- Lies in the bottom of a robot's round cabin, under the goods, and keeps one spilled litre away from the electronics below (floor level).
- Must come out by hand for washing, through a 240 x 270 mm doorway.
- Datum: the cabin's axis on its steel floor; x runs backward.
- The cabin wall is a smooth cone, 202.5 mm in inside radius at the floor and narrowing by 60 mm over 434 mm of height.
- On the floor: six screw heads, 10.5 mm across and 3.3 mm high, at (0, 0), (−175, 0), (0, ±175) and (120, ±110).
- Also a cover plate, 100 x 166 mm, centred at (132, 0); with its screws it stands 5.7 mm high.
- Goods up to 50 kg.
- 2,400 a year.

A tray 400 mm across only leaves through a 240 mm doorway if it folds, so it is moulded in soft TPE with 2.5 mm walls.

The rim is 22 mm high and leans out 6°. It is made 0.8 mm larger in radius than the cabin wall at that height, so it presses on the wall all round and liquid can't run down behind it. Inside, 13.5 mm of depth over a radius of almost 198 mm holds about 1.6 litres.

Six ring-shaped ribs, 6 mm high, lift the tray over what stands on the floor. Their radii of 25, 50, 85, 115, 148 and 190 mm miss every screw head. They are left out over a field 4 mm larger all round than the cover plate. There the soft floor clears the plate's screws by only 0.3 mm, so under goods it sags onto their four domed heads, 5.7 mm across, and between them onto the plate, 1.7 mm lower. Of 50 kg spread evenly, at most 76 N lies over that field, and the plate takes most of it. With a modulus of 10 MPa, the floor bends down round each head under about 4 N. On the head's crown, some 3 mm² round the socket, that is about 1.5 MPa, which dents the TPE but doesn't pierce it. The other 414 N rest on the ribs, whose feet press with about 0.08 MPa.

The ribs taper 2° a side to leave the mould, and the bowl's bottom corner is rounded, which also makes it easy to wipe.

CAD program (build123d, mm):

```python
"""Cabin tray. A soft tray that holds spills, and folds to come out through the doorway. Its rim seals on the cabin wall all round; its ribs hold it up over the floor's screws, and stop short of the cover plate (the hatch)."""

import math
from build123d import *

THICK_WALL = 3.5
DRAFT = 1
CABIN_X, CABIN_Z, CABIN_HEIGHT, CABIN_R, CABIN_TOP_R = -10, 328, 434, 206, 146
SPILL_WALL, SPILL_RIM, SPILL_LEAN, SPILL_SQUEEZE, SPILL_RIB, SPILL_RIB_RADII = 2.5, 22, 6, 0.8, (2, 6), (25, 50, 85, 115, 148, 190)
CORNER = 4
HATCH_X = 122
HATCH_SIZE = (100, 166)


def tan(degrees):
    return math.tan(math.radians(degrees))


def pad(plane, size, radius, length, draft):
    """A rounded rectangle on a plane, raised along its normal; it widens by draft."""
    grow = length * tan(draft)
    outlines = []
    for rise, more in ((0, 0), (length, grow)):
        with BuildSketch(plane.offset(rise)) as outline:
            RectangleRounded(size[0] + 2 * more, size[1] + 2 * more, radius + more)
        outlines.append(outline.sketch.face().outer_wire())
    return Solid.make_loft(outlines, ruled=True)


def cabin_radius(z):
    return CABIN_R + (CABIN_TOP_R - CABIN_R) * (z - CABIN_Z) / CABIN_HEIGHT


def spill_bowl(wall):
    """The cabin tray's outside, or its inside a wall further in."""
    rim, floor = cabin_radius(CABIN_Z + SPILL_RIM) - THICK_WALL + SPILL_SQUEEZE - wall, SPILL_RIB[1] + wall
    with BuildPart() as bowl:
        with BuildSketch(Plane.XZ) as section:
            Polygon((0, floor), (rim - (SPILL_RIM - floor) * tan(SPILL_LEAN), floor), (rim, SPILL_RIM), (0, SPILL_RIM), align=None)
            fillet(section.vertices().group_by(Axis.Y)[0].sort_by(Axis.X)[-1], 2 * SPILL_WALL - wall)
        revolve(axis=Axis.Z)
    return bowl.part


(width, height), lean = SPILL_RIB, SPILL_RIB[1] * tan(2 * DRAFT)
with BuildPart() as tray:
    with BuildSketch(Plane.XZ):
        with Locations(*((radius, 0) for radius in SPILL_RIB_RADII)):
            Polygon((lean - width / 2, 0), (width / 2 - lean, 0), (width / 2, height), (-width / 2, height), align=None)
    revolve(axis=Axis.Z)
    add(pad(Plane((HATCH_X - CABIN_X, 0, 0)), [side + 8 for side in HATCH_SIZE], 2 * CORNER, height, -2 * DRAFT), mode=Mode.SUBTRACT)
    add(spill_bowl(0))
    add(spill_bowl(SPILL_WALL), mode=Mode.SUBTRACT)

result = tray.part
```
